Rear half of a drone camera's housing. The camera tilts about an axis that lies in the joint between the halves.
- Datum: the tilt axis at mid-width; x left, y up, z toward the lens (mm).
- Front half: meets this one at z 0; outline 21.5 × 17.5, corners 4.8. It has two bosses with pilot holes for 1.4 mm screws at (-4.2, ±4.1), ending at z 2.4.
- Camera board: z 1.6 to 2.4, with 1.6 holes at the same places. Its connector reaches back to z -0.9, over x -0.5 to 2.5, y ±3. A 1.2 mm loom leaves along the axis toward -x.
- Motor hub: 4.0 across, x 8.2 to 10.75. Hollow pivot: 5.97 across, from x -8.2 outward. Both halves grip them.
- A fixed stop lug stands 11.4 from the axis. The front half should meet it, and this half must pass.
- 60,000 a year.

Two screws have to close the housing, clamp the board and grip both axle ends. PC-ABS at 1.1 mm wall is light and stiff enough for a shell this small.

The cup is 8.5 mm deep. With square edges its corner would sweep √(8.75² + 8.5²) = 12.2 mm and hit the stop lug. A 2 mm bevel brings that to 10.9, so it passes with 0.5 to spare.

Two posts rise from the back wall to z 1.6, past the joint, and press the board against the front half's bosses. Each has a 3.15 mm well from behind, with the screw's seat at z 0.6, so a 5 mm screw gets 3.2 mm into the front half. The posts leave about 3 mm between them for the loom.

A cheek inside each end wall carries half a bore: 4.04 for the hub and 6.05 for the pivot. These are close fits, to be bonded, as clamping alone would depend on the halves' tolerances.

The mould needs no slides, as the half bores open at the joint.

The model, in OpenSCAD:

```openscad
// Camera back.

$fn = 96;
eps = 0.01;

WALL = 1.2;
DRAFT = 0.6;
SMALL_CLEAR = 1.6;
SMALL_WELL = 3.0;
CAMERA_SIZE = [21.5, 17.5];
CAMERA_R = 4.8;
CAMERA_BACK = 8.5;
CAMERA_EDGE = 2;
GIMBAL_SHOULDER = 6.05;
GIMBAL_HUB = 8.6;
GIMBAL_HUB_D = 4.0;
GIMBAL_FLAT = 1.5;
PITCH_MOTOR_X = CAMERA_SIZE[0] / 2 + GIMBAL_SHOULDER;
PIVOT_D = 5.97;
CAMERA_WALL = 1.1;
CAMERA_CHEEK = 8.1;
SENSOR_Z = 1.6;
CAMERA_SCREWS = [[-4.2, 4.1], [-4.2, -4.1]];


// A boss or core pin, d across at start and narrowing toward end.
module post(at, start, end, d, draft = DRAFT) {
    length = end - start;
    translate([at[0], at[1], start])
        cylinder(h = length, r1 = d / 2, r2 = d / 2 - length * tan(draft));
}

module pin(at, start, end, d) {
    post(at, start, end, d, 0);
}

// A rib between two x and two y, narrowing from start to end.
module rib(xs, ys, start, end, draft = DRAFT) {
    size = [abs(xs[1] - xs[0]), abs(ys[1] - ys[0])];
    narrowing = 2 * (end - start) * tan(draft);
    translate([(xs[0] + xs[1]) / 2, (ys[0] + ys[1]) / 2, start])
        linear_extrude(height = end - start,
                       scale = [1 - narrowing / size[0], 1 - narrowing / size[1]])
            square(size, center = true);
}

// The gimbal motor's hub, with its flat toward +x.
module d_hub(start, end, play = 0) {
    intersection() {
        pin([0, 0], start, end, GIMBAL_HUB_D + 2 * play);
        translate([-3, -3, start - eps])
            cube([3 + GIMBAL_FLAT + play, 6, end - start + 2 * eps]);
    }
}

// Half of the camera's body from the pitch axis to its back, with a bevelled edge; or its room.
module camera_half(inset = 0, over = 0) {
    r = CAMERA_R - inset;
    back = -CAMERA_BACK + inset;
    bevel = -CAMERA_BACK + CAMERA_EDGE + inset / 2;
    hull()
        for (i = [-1, 1], j = [-1, 1])
            translate([i * (CAMERA_SIZE[0] / 2 - CAMERA_R), j * (CAMERA_SIZE[1] / 2 - CAMERA_R), 0]) {
                translate([0, 0, back])
                    cylinder(h = bevel - back, r1 = r - CAMERA_EDGE + inset / 2, r2 = r - 0.15);
                translate([0, 0, bevel])
                    cylinder(h = -bevel, r1 = r - 0.15, r2 = r);
                if (over > 0)
                    cylinder(h = over, r = r);
            }
}

module camera_bores() {
    translate([PITCH_MOTOR_X, 0, 0])
        rotate([0, -90, 0])
            d_hub(GIMBAL_SHOULDER - 1, GIMBAL_HUB + 0.5, 0.02);
    rotate([0, -90, 0])
        pin([0, 0], CAMERA_CHEEK - 0.5, 12, PIVOT_D + 0.08);
}

module cheek(side, half) {
    intersection() {
        rib([side * CAMERA_CHEEK, side * 12], [-half, half], -CAMERA_BACK, 0);
        camera_half(CAMERA_WALL / 2);
    }
}

// A cup with a cheek on each side, which holds half of the motor's hub and half of the pivot.
module camera_shell() {
    difference() {
        union() {
            difference() {
                camera_half();
                camera_half(CAMERA_WALL, eps);
            }
            cheek(1, GIMBAL_HUB_D / 2 + WALL);
            cheek(-1, PIVOT_D / 2 + WALL);
        }
        camera_bores();
    }
}


difference() {
    union() {
        camera_shell();
        for (at = CAMERA_SCREWS)
            post(at, 0.5 - CAMERA_BACK, SENSOR_Z, SMALL_WELL + 2.1);
    }
    for (at = CAMERA_SCREWS) {
        post(at, -CAMERA_BACK - eps, SENSOR_Z - 1, SMALL_WELL + 0.15);
        pin(at, -1, 3, SMALL_CLEAR);
    }
}
```
